- Closes the right half of a control cabinet's front. A second door closes the left half.
- Datum: the opening's lower right corner. The opening is 730 mm high, and the cabinet's middle is 510 mm to the left.
- Hinges on the right: M5 screws 16.5 mm left of the datum, at 77.5, 116.5, 613.5 and 652.5 mm up. The leaves lie on the door's front face.
- Under the door's top edge sit two small steel angles for a catch and a safety switch. Their feet are 9 mm deep.
- On the door's inside, an M5 weld stud takes its earth wire, 125 mm left of the datum and 355 mm up.
- The front face is flush with the frame.
- Load: a hand pull of 40 N at the free edge.
- Print shop, with ink and solvent about. It is opened for service only.
- 200 a year.

A flat sheet of this size would drum and twist, so I make a shallow tray: 1.5 mm DC01 with all four edges folded back 12 mm. The folds stiffen it, hide the cut edges while the door is shut, and give the two angles under the top edge a place to be welded.

The door is 506 x 726 mm. That leaves 2 mm above and below, 2.5 mm at the hinge post and 1.5 mm to the cabinet's middle, which is enough for the hinges' play and the paint.

Four 5.5 mm holes take the hinge screws, 14 mm from the door's edge and so clear of the fold. There is no handle. Once the left door is open, this one is pulled by its free edge. Fingers then hook behind the fold, on its cut edge, so all cut edges are deburred and rounded by about 0.3 mm before coating.

At 200 a year, laser cutting and press-brake folding need no tools of their own. Powder coating stands up to the ink. It also insulates, so the hinges can't be trusted to earth the door: the earth stud is welded on before coating, and its thread is masked.

CAD program (build123d, mm):

```python
"""Right door. The origin is the middle of its front face, 255.5 left of the brief's datum and 365 above it; x points right, y up and z out of the cabinet.
DOOR_X and HINGE_X count from the cabinet's middle, BASE_Z, DECK_Z and DOOR_Z from the floor."""

from build123d import *

CLEAR = {3: 3.4, 4: 4.5, 5: 5.5, 6: 6.6, 8: 9, 10: 11}
GRID = 40
BASE_Z, DECK_Z = 80, 850
SKIN_T = 1.5
DOOR_W, DOOR_H, DOOR_FOLD, DOOR_GAP = 506, 726, 12, 3
DOOR_X, DOOR_Z = (DOOR_W + DOOR_GAP) / 2, (BASE_Z + GRID + DECK_Z) / 2
HINGE_X, HINGE_SPAN = 507, 536
HINGE_HOLE_X, HINGE_HOLE_Z = 13.5, 19.5
HINGE_ZS = (DOOR_Z - HINGE_SPAN / 2, DOOR_Z + HINGE_SPAN / 2)
HINGE_SCREW_ZS = [z + k * HINGE_HOLE_Z for z in HINGE_ZS for k in (-1, 1)]
SEAM = 0.3


def pierce(points, d):
    """Holes along z, right through the piece being built."""
    with Locations(*points):
        Hole(d / 2)


def folded(plane, middle, t, width, radius=None):
    """Sheet of thickness t, bent along a middle line drawn on plane; inside radius t unless given."""
    with BuildPart() as part:
        with BuildSketch(plane):
            with BuildLine():
                FilletPolyline(*middle, radius=(radius or t) + t / 2)
            trace(line_width=t)
        extrude(amount=width / 2, both=True)
    return part.part


def tray(w, h, t, folds):
    """Sheet w x h with its outer face on z = 0 and edges folded to -z. folds: {direction of the edge in degrees: (depth, length or None)}."""
    reach = {turn: (h if turn % 180 else w) / 2 for turn in (0, 90, 180, 270)}
    flat = {turn: r - 2 * t * (turn in folds) for turn, r in reach.items()}
    with BuildPart() as part:
        with BuildSketch():
            with Locations((-flat[180], -flat[270])):
                Rectangle(flat[0] + flat[180], flat[90] + flat[270], align=Align.MIN)
        extrude(amount=-t)
        for turn, (depth, length) in folds.items():
            edge = reach[turn] - t / 2
            fold = folded(Plane.XZ, [(edge - 3 * t, -t / 2), (edge, -t / 2), (edge, -depth)], t, length or 2 * reach[(turn + 90) % 360] - 4 * t - 2 * SEAM)
            add(fold, rotation=(0, 0, turn))
    return part.part


def about(centre, *points):
    return [(x - centre[0], z - centre[1]) for x, z in points]


side = 1

with BuildPart() as leaf:
    add(tray(DOOR_W, DOOR_H, SKIN_T, {turn: (DOOR_FOLD, None) for turn in (0, 90, 180, 270)}))
    pierce(about((side * DOOR_X, DOOR_Z), *[(side * (HINGE_X - HINGE_HOLE_X), z) for z in HINGE_SCREW_ZS]), CLEAR[5])

result = leaf.part
```
